A mains inlet has a rotor with two pins, turned by screwdriver to reverse the motor. The cap is its upper half, seen in the floor of the well. Datum: rotor axis, z = 0 on the rotor's top.

- Pins at (±7.8, 0): 6.5 mm across up to z = 1.4, then 5 mm. The cap must keep them from being pulled out with the coupler.
- Inlet: 25.6 mm bore up to z = 2.8, then a 22.8 mm hole up to the floor at z = 5.1; the cap may not stand above it. Beside the hole, at both ends of y, the floor's underside has a notch 4 mm wide, up to z = 4.1, for the end of the lock's bar.
- O-ring just below z = 0, on a 23.3 mm seat: the cap keeps it on.
- Sprung lock: 6 mm plunger, flush at z = 5.1, with a crossbar along y, 3.6 mm wide and 25 mm long. The bar's top rests at z = 4 and moves down 1.8 mm.
- The lock turns the rotor through this cap, with an estimated 0.6 N m.
- Rain; insulating, self-extinguishing.
- 50,000 a year.

Three things are held down by this one piece: the pins, the O-ring and the sprung lock. It in turn is held by the inlet's floor, because its 25.2 mm flange cannot pass the 22.8 mm hole. The flange stays 0.2 mm below the floor, so the cap can turn.

I mould it in PA6 V0. Its bores are 6.4 mm over the pins' thick part, a light press fit that keeps the rotor together before assembly. Above z = 1.4 they shrink to 5.2 mm, and that step stops the pins.

A slot 4 mm wide runs right across for the lock's bar, so the bar's ends can reach past the cap's 22.4 mm neck. Its roof at z = 4 is the lock's upper stop. The slot also takes the turning torque, which passes to the pins: 600 / 15.6 = 38 N each, or 38 / (6.5 x 1.4) = 4 MPa on the bores.

Four blind 3.8 mm holes from below thin the solid areas beside the slot.

CAD program (FreeCAD, mm):

```python
"""Rotor cap. The rotor's top, z = 0 in the brief, is at z = 69.2 here."""

from math import cos, radians, sin, tan

import FreeCAD as App
import Part
from FreeCAD import Vector

DRAFT = 0.6
PLAY, PRESS = 0.2, 0.1
CORNERS = [(i, j) for i in (-1, 1) for j in (-1, 1)]
PIN_CIRCLE = 26.5
PIN_D = 5
WELL_UNDER, WELL_FLOOR = 72, 74.3
COLLAR_STEP = 1.5
TAIL_D = PIN_D + COLLAR_STEP
SLEEVE_WALL = 1.4
COLLAR_TOP = 70.6
ROTOR_D = 22.4
ROTOR_FLANGE = 25.2
ROTOR_TOP = 69.2
LOCK_D = 6
LOCK_W = 3.6
LOCK_TOP = 73.2


def polar(r, angle):
    return r * cos(radians(angle)), r * sin(radians(angle))


PINS = {net: polar(PIN_CIRCLE / 2, 90 + 72 * k) for k, net in enumerate(["PE", "L1", "L2", "L3", "N"])}
ROTOR_PINS = [(PINS[net][0], 0) for net in ("L2", "L3")]


def slot(w, length, z0, z1):
    """A slot along y, w wide at z0, its sides narrowing by the draft toward z1."""
    low = w / 2
    high = low - (z1 - z0) * tan(radians(DRAFT))
    y = -length / 2
    outline = Part.makePolygon([
        Vector(-low, y, z0),
        Vector(low, y, z0),
        Vector(high, y, z1),
        Vector(-high, y, z1),
        Vector(-low, y, z0),
    ])
    return Part.Face(outline).extrude(Vector(0, length, 0))


def post(d, z0, z1, at=(0, 0)):
    """A round post, d wide at z0, narrowing by the draft toward z1."""
    height = z1 - z0
    return Part.makeCone(d / 2, d / 2 - height * tan(radians(DRAFT)), height, Vector(*at, z0))


def hole(d, z0, z1, at=(0, 0)):
    return Part.makeCylinder(d / 2, z1 - z0, Vector(*at, z0))


cap = post(ROTOR_FLANGE, ROTOR_TOP, WELL_UNDER - PLAY)
cap = cap.fuse(post(ROTOR_D, WELL_UNDER - PLAY, WELL_FLOOR))
cap = cap.cut(slot(LOCK_W + 2 * PLAY, ROTOR_FLANGE + 1, ROTOR_TOP, LOCK_TOP))
for i, j in CORNERS:
    cap = cap.cut(post(3.8, ROTOR_TOP, WELL_FLOOR - SLEEVE_WALL, (i * 4.8, j * 6.3)))
cap = cap.cut(hole(LOCK_D + 0.3, ROTOR_TOP, WELL_FLOOR))
for pin in ROTOR_PINS:
    cap = cap.cut(hole(TAIL_D - PRESS, ROTOR_TOP, COLLAR_TOP, pin))  # grips the collars, and clears the contact faces
    cap = cap.cut(hole(PIN_D + PLAY, COLLAR_TOP, WELL_FLOOR, pin))

result = cap.removeSplitter()
Part.show(result)
```
